The handle of a paint spray gun goes over a 12 mm air tube; heights here are from the tube's lower end, upward along its axis. A body boss 13.6 mm wide begins at 67 mm and widens to 14.1 mm at 91 mm, with an 8 mm round key 7.6 mm behind the axis from 69 mm and a 10 mm boss 11 mm ahead from 80 mm; a 14.6 mm barrel crosses the axis at 92 mm, falling 15° to the rear, and from below comes an M10 fitting whose 14 mm shoulder ends at −6.3 mm. It must steady a full gun of 13 N on the hand without a tight hold, stay less than 40 mm ahead of the axis near 52 mm, where the trigger's end swings past, and stand paint thinner; 20,000 a year.

Thinner and volume point to an injection moulding in PA6-GF30. The mould parts on the middle plane and a long core makes the hollow.

The hollow fits the body's boss with about 0.1 mm at each side and bears on the key behind. Its top is a saddle that holds the slanting barrel at both sides, so the grip can't twist. At the bottom a 5 mm floor, with a hole of 10.3 to 10.5 mm, is clamped by the fitting's shoulder.

The outside is about 32 x 18 mm, with side walls of 1.6 to 2.8 mm. A finger rest at 47 to 51 mm reaches 35 mm ahead of the axis, short of the trigger. A spur behind sits on the hand and carries the gun. It is 4 mm thick and about 11 mm wide at its root: 13 N × 17 mm / 29 mm³ = 8 MPa. Sunk panels of 2.8 mm diamonds face the mould's pull.

The part in CadQuery (millimetres):

```python
"""Grip. Its z = 0 lies 54 mm below the air tube's lower end; x runs back from the tube's axis."""

from math import radians, tan
import cadquery as cq

M10 = (10, 1)
TILT = 15
DRAFT = tan(radians(4))
REAR_X = 120.5
VALVE_Z, VALVE_D, NOSE_X = -13.5, 14.6, 78.5
VALVE_BARREL = [(0, NOSE_X), (9, NOSE_X + 0.5, 0.8), (VALVE_D, 87, 6), (VALVE_D, REAR_X - 0.4), (VALVE_D - 0.8, REAR_X)]
GRIP_Z, GRIP_FLOOR, GRIP_TOP, GRIP_HALF = 47.7, 52.7, 154, 9
GRIP_FRONT, GRIP_BACK, GRIP_TIP = -18.8, 13.2, 1.9
GRIP_ROOT = 3.5  # a wider blend would thicken the wall
GRIP_SIDE = [(GRIP_BACK, GRIP_TOP), (GRIP_FRONT, GRIP_TOP),
             (-18.7, 105.3, GRIP_ROOT), (-34.7, 105.2, GRIP_TIP), (-34.7, 101.2, GRIP_TIP), (-18.7, 101, GRIP_ROOT),  # finger rest
             (-18.4, 62, 7), (-32.5, 55.2, GRIP_TIP), (-6, 47.5, 70), (15.5, 51.5, 2.5),  # heel and butt
             (13.6, 128.2, GRIP_ROOT), (30.3, 123.6, GRIP_TIP), (31.3, 127.5, GRIP_TIP), (13.4, 132.3, GRIP_ROOT)]  # spur
GRIP_PLAN = [(-38, 3.2), (-19.5, 6, 6), (-14, GRIP_HALF, 8), (8.5, GRIP_HALF, 8), (15, 5.6, 6), (34, 3)]
PANEL_X, PANEL_Z, PANEL_W, PANEL_H, PANEL_SUNK, DIAMOND = -2.4, 99.5, 17, 63, 0.4, 2.8


def station(x, z=0):
    """A place in the gun's body whose z axis points back along the slanting barrel."""
    return cq.Location((x, 0, z), (0, 1, 0), 90)


GUN = cq.Location((-96, 0, 186), (0, 1, 0), TILT)
VALVE = station(0, VALVE_Z)


def outline(*corners):
    """A closed wire through corners (x, y) or (x, y, radius)."""
    face = cq.Face.makeFromWires(cq.Wire.makePolygon([cq.Vector(*c[:2]) for c in corners], close=True))
    for x, y, radius in (c for c in corners if len(c) == 3):
        corner = cq.selectors.NearestToPointSelector((x, y, 0)).filter(face.Vertices())
        face = face.fillet2D(radius, corner)
    return face.outerWire()


def turn(*corners, at=cq.Location()):
    """Revolves corners (diameter, z) or (diameter, z, radius), closed along the z axis of a place."""
    ends = [(0, c[1]) for c in (corners[-1], corners[0]) if c[0]]
    profile = outline(*[(c[0] / 2, *c[1:]) for c in corners], *ends)
    body = cq.Workplane("XY").add(profile).toPending().revolve(360, (0, 0, 0), (0, 1, 0))
    upright = cq.Location((0, 0, 0), (1, 0, 0), 90)
    return cq.Workplane(obj=body.val().moved(at * upright))


def drafted(place, start, end, half, radius):
    """A rounded oblong whose ends have draft from the parting at y = 0."""
    a, b = start + half * DRAFT, end - half * DRAFT
    oblong = outline((start, 0), (a, -half, radius), (b, -half, radius), (end, 0), (b, half, radius), (a, half, radius))
    return oblong.moved(place)


def grip_outside():
    depth = GRIP_HALF + 1
    side = outline(*GRIP_SIDE)
    narrowed = side.offset2D(-depth * tan(radians(1.5)), "intersection")[0].moved(cq.Location((0, 0, depth)))
    plan = (
        cq.Workplane("XY")
        .add(outline(*[(x, -y, *r) for x, y, *r in GRIP_PLAN], (40, 0), (-40, 0)))
        .toPending()
        .extrude(GRIP_TOP)
    )
    half = (
        cq.Workplane(obj=cq.Solid.makeLoft([side, narrowed]))
        .rotate((0, 0, 0), (1, 0, 0), 90)
        .intersect(plan)
    )
    sides = [face for face in half.faces().vals() if face.normalAt().y < -0.5]
    edges = [edge for face in sides for edge in face.Edges()]
    rim = [
        edge for edge in edges
        if sum(edge.isSame(other) for other in edges) == 1 and edge.Center().z < GRIP_TOP - 1
    ]
    return (
        half.newObject(rim)
        .fillet(1.5)
        .mirror("XZ", union=True)
        .union(turn((13.8, GRIP_Z), (14, GRIP_FLOOR)))
    )


def grip_room():
    # the hollow, and the saddle in which the valve barrel lies
    hollow = cq.Solid.makeLoft([
        drafted(cq.Location((0, 0, GRIP_FLOOR)), -16, 11, 6.2, 3.5),
        drafted(cq.Location((0, 0, GRIP_TOP)), -17, 11.9, 7.25, 4.5),
    ])
    saddle = cq.Workplane("XY").box(50, 30, 20, centered=(True, True, False)).val()
    return (
        cq.Workplane(obj=hollow)
        .union(turn(*VALVE_BARREL, at=GUN * VALVE))
        .union(cq.Workplane(obj=saddle.moved(GUN * cq.Location((100, 0, VALVE_Z - 0.3)))))
    )


def grip_butt_cores():
    # the hollow under the heel and the hole for the air inlet
    heel = cq.Solid.makeLoft([
        drafted(cq.Location((0, 0, GRIP_Z)), -27.5, -17.6, 4.2, 1.5),
        drafted(cq.Plane((0, 0, 66), (5, 0, 2), (-2, 0, 5)).location, -28.5, -19.6, 3.8, 1.5),
    ])
    return cq.Workplane(obj=heel).union(turn((M10[0] + 0.5, GRIP_Z), (M10[0] + 0.3, GRIP_FLOOR)))


def chequering():
    """The two sunk panels, less the diamonds and the plain middle that stand in them."""
    spots = [(i * DIAMOND / 2, k * DIAMOND / 2) for i in range(-5, 6) for k in range(-21, 22) if (i + k) % 2 and (abs(i) > 2 or abs(k) > 14)]
    diamonds = cq.Workplane("XY").pushPoints(spots).polygon(4, DIAMOND - 0.3).extrude(PANEL_SUNK, taper=45, combine=False, clean=False)
    panel = (
        cq.Workplane("XY")
        .box(PANEL_W, PANEL_H, 1, centered=(True, True, False))
        .edges("|Z")
        .fillet(3)
        .cut(cq.Workplane("XY").slot2D(39, 5, 90).extrude(1))
        .cut(diamonds, clean=False)
    )
    return [
        cq.Workplane(obj=panel.val().moved(cq.Location((PANEL_X, side * (PANEL_SUNK - GRIP_HALF), PANEL_Z), (1, 0, 0), 90 * side)))
        for side in (1, -1)
    ]


grip = grip_outside().cut(grip_room()).cut(grip_butt_cores())
for panel in chequering():
    grip = grip.cut(panel, clean=False)

result = grip
```
